An elevator hanging under a vacuum chamber needs a cover for front, sides and top, 200 a year, that slides off forward in place and takes a 100 N push in room air. With x from the centre plane, y back from the cover's front and z up from the feet, it encloses side plates at x ±72, a belt room down to z 31 and a back plate 148 mm wide at y 102–110, with M3 threads in its edges at y 106, z 75 and 355, above arm mounts that end at z 25; two hexagon standoffs, 5.5 mm across flats, back its front at x -45, z 118 and 344.5, and an 82 mm flange at y 50 passes its top to meet the floor at z 370.5. On the left, plugs enter connectors at y 17.6–30.1, z 85.5–138.5 and y 17.6–26.6, z 143–157, none beyond x -73, and a switch lies at y 9–16, z 312–324.

Two hundred a year suits laser cutting and folding, which need no tool of their own. I use 1 mm stainless 304, brushed, because it has no paint to chip. The sides stand 148 mm apart inside, so they meet the back plate's edges, and four 3.8 mm holes take M3 screws there.

The top lies at z 370, 0.5 mm under the chamber's floor. Its slot is 84 mm wide, 1 mm clear of the flange on each side, and open to the rear; a closed hole would trap the cover on the flange. The lower edge at z 30 hides the belt room and stays 5 mm above the arm mounts.

The stepped opening on the left leaves 2.5 mm round both connectors for the plugs. The connectors end at least 1 mm inside the wall, so the cover slides past them. A 9 × 16 mm window serves the switch. Two 5 mm front holes lie over the standoffs.

The part in build123d (millimetres):

```python
"""Cover. The part's z = 0 is its lower edge, 30 mm above the feet; the constants that end in _Z count from the feet."""

from build123d import *

FRONT = (0, -1, 0)
SIDES = (-1, 1)
HIGH = (Align.CENTER, Align.CENTER, Align.MAX)
COVER_W, COVER_D, COVER_H, COVER_Z = 150, 110, 340, 30
SHEET, SHEET_R, SEAM = 1, 1, 0.2  # the seams and bend reliefs of the top are left open
SKIRT_R, EAR_R = 3, 1  # free corners of the sides
FRONT_HOLE_D, FRONT_HOLE_X, FRONT_HOLE_Z = 5, -45, (118, 344.5)  # open over the two standoffs that the front rests on
COVER_SCREW_Z = (75, 355)
COVER_SCREW_HOLE = 3.8
BACK_T = 8
LIFT_Y = 50
FLANGE_D = 82
BOARD_T = 1.6
COVER_STANDOFF_L = 15
BOARD_FRONT = SHEET + COVER_STANDOFF_L
BOARD_REAR = BOARD_FRONT + BOARD_T
COVER_POSTS = [(FRONT_HOLE_X, z) for z in FRONT_HOLE_Z]
DSUB_Z = 112
DSUB_L = 53
DSUB_H = 12.5
INLET_Z = 150
INLET_L = 14
INLET_H = 9
PLUG_ROOM = 2.5
SWITCH_Z, SWITCH_L, SWITCH_H = 318, 12, 7


def seats(points, out):
    """Places on a face, with z along its outward direction."""
    return [Plane(origin=point, z_dir=out).location for point in points]


def drill(points, out, d, depth):
    with Locations(*seats(points, out)):
        Cylinder(d / 2, depth, align=HIGH, mode=Mode.SUBTRACT)


def block(x, y, z, mode=Mode.ADD):
    with Locations((sum(x) / 2, sum(y) / 2, sum(z) / 2)):
        Box(abs(x[1] - x[0]), abs(y[1] - y[0]), abs(z[1] - z[0]), mode=mode)


def patch(u, v, radius=0, mode=Mode.ADD):
    """A rectangle in a sketch, between two pairs of coordinates."""
    with Locations((sum(u) / 2, sum(v) / 2)):
        if radius:
            RectangleRounded(abs(u[1] - u[0]), abs(v[1] - v[0]), radius, mode=mode)
        else:
            Rectangle(abs(u[1] - u[0]), abs(v[1] - v[0]), mode=mode)


def corners(sketch, points):
    return [sketch.vertices().sort_by_distance((*point, 0))[0] for point in points]


def port_slot():
    with BuildSketch() as slot:  # open to the rear, so that the cover slides off forward
        SlotCenterPoint((0, COVER_D), (0, LIFT_Y), FLANGE_D + 2)
    return slot.sketch


def left_openings():
    with BuildSketch() as openings:  # stepped cut-out at the connectors and window at the switch
        with Locations((BOARD_REAR + DSUB_H / 2, DSUB_Z - COVER_Z)):
            RectangleRounded(DSUB_H + 2 * PLUG_ROOM, DSUB_L + 2 * PLUG_ROOM, 1)
        patch((BOARD_REAR - PLUG_ROOM, BOARD_REAR + INLET_H + PLUG_ROOM), (DSUB_Z - COVER_Z, INLET_Z + INLET_L / 2 + PLUG_ROOM - COVER_Z), 1)
        with Locations((BOARD_FRONT - SWITCH_H / 2, SWITCH_Z - COVER_Z)):
            RectangleRounded(SWITCH_H + 2, SWITCH_L + 4, 1)
    return openings.sketch


half, bend = COVER_W / 2, SHEET_R + SHEET
with BuildPart() as cover:
    with BuildSketch() as wrap:  # front and sides
        patch((-half, half), (0, COVER_D))
        fillet(wrap.vertices().group_by(Axis.Y)[0], bend)
        patch((SHEET - half, half - SHEET), (SHEET, COVER_D), mode=Mode.SUBTRACT)
        fillet(corners(wrap, [(side * (half - SHEET), SHEET) for side in SIDES]), SHEET_R)
    extrude(amount=COVER_H)
    block((-half, half), (0, bend), (COVER_H - bend, COVER_H), Mode.SUBTRACT)
    fillet(cover.edges().filter_by(Axis.X).group_by(Axis.Z)[0].group_by(Axis.Y)[-1], SKIRT_R)
    fillet(cover.edges().filter_by(Axis.X).group_by(Axis.Z)[-1].group_by(Axis.Y)[0], EAR_R)
    with BuildSketch(Plane.YZ) as lid:  # the top folds back from the front, between the sides
        patch((0, COVER_D), (COVER_H - 2 * bend, COVER_H))
        fillet(corners(lid, [(0, COVER_H)]), bend)
        patch((SHEET, COVER_D), (COVER_H - 2 * bend, COVER_H - SHEET), mode=Mode.SUBTRACT)
        fillet(corners(lid, [(SHEET, COVER_H - SHEET)]), SHEET_R)
    extrude(amount=half - bend, both=True)
    block((SHEET + SEAM - half, half - SHEET - SEAM), (bend, COVER_D), (COVER_H - SHEET, COVER_H))
    extrude(Plane.XY.offset(COVER_H) * port_slot(), -SHEET, mode=Mode.SUBTRACT)
    extrude(Plane.YZ.offset(-half) * left_openings(), SHEET, mode=Mode.SUBTRACT)
    drill([(x, 0, z - COVER_Z) for x, z in COVER_POSTS], FRONT, FRONT_HOLE_D, SHEET)
    for side in SIDES:
        drill([(side * half, COVER_D - BACK_T / 2, z - COVER_Z) for z in COVER_SCREW_Z], (side, 0, 0), COVER_SCREW_HOLE, SHEET)

result = cover.part
```
